At each end of a vacuum interrupter a thin metal ring is brazed onto the ceramic tube. The edge of that joint concentrates the electric field and must be screened from inside. Please design the screen, one shape for both ends.

Datum is the tube's end face; its bore is 92 mm. The joint lies on this face. The ring's flat flange stands outside it, with its inner side 9.2 mm from the datum, and is free between 82 and 93 mm across. The screen can be fixed there.

Further in, a floating vapour shield ends in a rolled rim, about 78 to 89 mm across. It begins 21 mm inside the datum. Keep about 10 mm from it, for 75 kV impulse across the open contacts. At one end a cup 58 mm across moves along the axis. At assembly the contacts, 64 mm across, pass through the screens at both ends.

All pieces are vacuum brazed together and must not give off gas. Each of the three poles has two, so 6,000 a year.

The screen is a shallow cup with a flange and an open bottom, which can be blanked, drawn, restruck and pierced from 0.8 mm sheet. The draw needs radii of about 4 mm; the restrike then tightens them to the model's 0.8 mm on the inside of each bend. Stainless steel 304 goes through the vacuum furnace without a coating.

The flange is 90 mm across. It overlaps the ring's flange by 4 mm all round for the braze, and stays clear of the ring's outer wall.

From there an 81.6 mm wall runs past the joint and 10.8 mm into the ceramic tube, so the joint's edge lies well behind it. That leaves 21 - 10.8 = 10.2 mm to the vapour shield's rim; a longer wall would eat into this distance.

The inner end is turned toward the axis. The rim of the vapour shield then faces a rounded corner and a flat, while the cut edge lies 6 mm further in. The opening of 68 mm lets the contacts through at assembly with 2 mm all round, and would let the moving cup pass with 5 mm, so the same part fits both ends.

The model, in FreeCAD:

```python
"""Edge shield."""

import FreeCAD as App
import Part
from FreeCAD import Vector
from math import cos, radians, sin

END_H = 12
END_T = 2
SEAL_T = 0.8
EDGE_SHIELD_T = 0.8
EDGE_SHIELD_BORE = 68


def polar(centre, radius, angle):
    return centre + Vector(radius * cos(radians(angle)), 0, radius * sin(radians(angle)))


def bend(centre, radius, start, end):
    """An arc in the XZ plane."""
    return Part.Arc(*[polar(centre, radius, a) for a in (start, (start + end) / 2, end)]).toShape()


def make_edge_shield():
    """Hangs from the seal ring's flange; z = 0 is the envelope's end."""
    top = END_H - END_T - SEAL_T
    t = EDGE_SHIELD_T
    inner, outer = t, 2 * t  # bend radii
    low = Vector(40 - inner, 0, -10 + inner)
    high = Vector(40 + outer, 0, top - outer)

    near = [
        Vector(EDGE_SHIELD_BORE / 2, 0, -10),
        polar(low, inner, -90),
        polar(low, inner, 0),
        polar(high, outer, 180),
        polar(high, outer, 90),
        Vector(45, 0, top),
    ]
    far = [
        Vector(45, 0, top - t),
        polar(high, inner, 90),
        polar(high, inner, 180),
        polar(low, outer, 0),
        polar(low, outer, -90),
        Vector(EDGE_SHIELD_BORE / 2, 0, -10 - t),
    ]
    profile = Part.Wire([
        Part.makeLine(near[0], near[1]),
        bend(low, inner, -90, 0),
        Part.makeLine(near[2], near[3]),
        bend(high, outer, 180, 90),
        Part.makeLine(near[4], near[5]),
        Part.makeLine(near[5], far[0]),
        Part.makeLine(far[0], far[1]),
        bend(high, inner, 90, 180),
        Part.makeLine(far[2], far[3]),
        bend(low, outer, 0, -90),
        Part.makeLine(far[4], far[5]),
        Part.makeLine(far[5], near[0]),
    ])
    return Part.Face(profile).revolve(Vector(0, 0, 0), Vector(0, 0, 1), 360)


result = make_edge_shield()
Part.show(result)
```
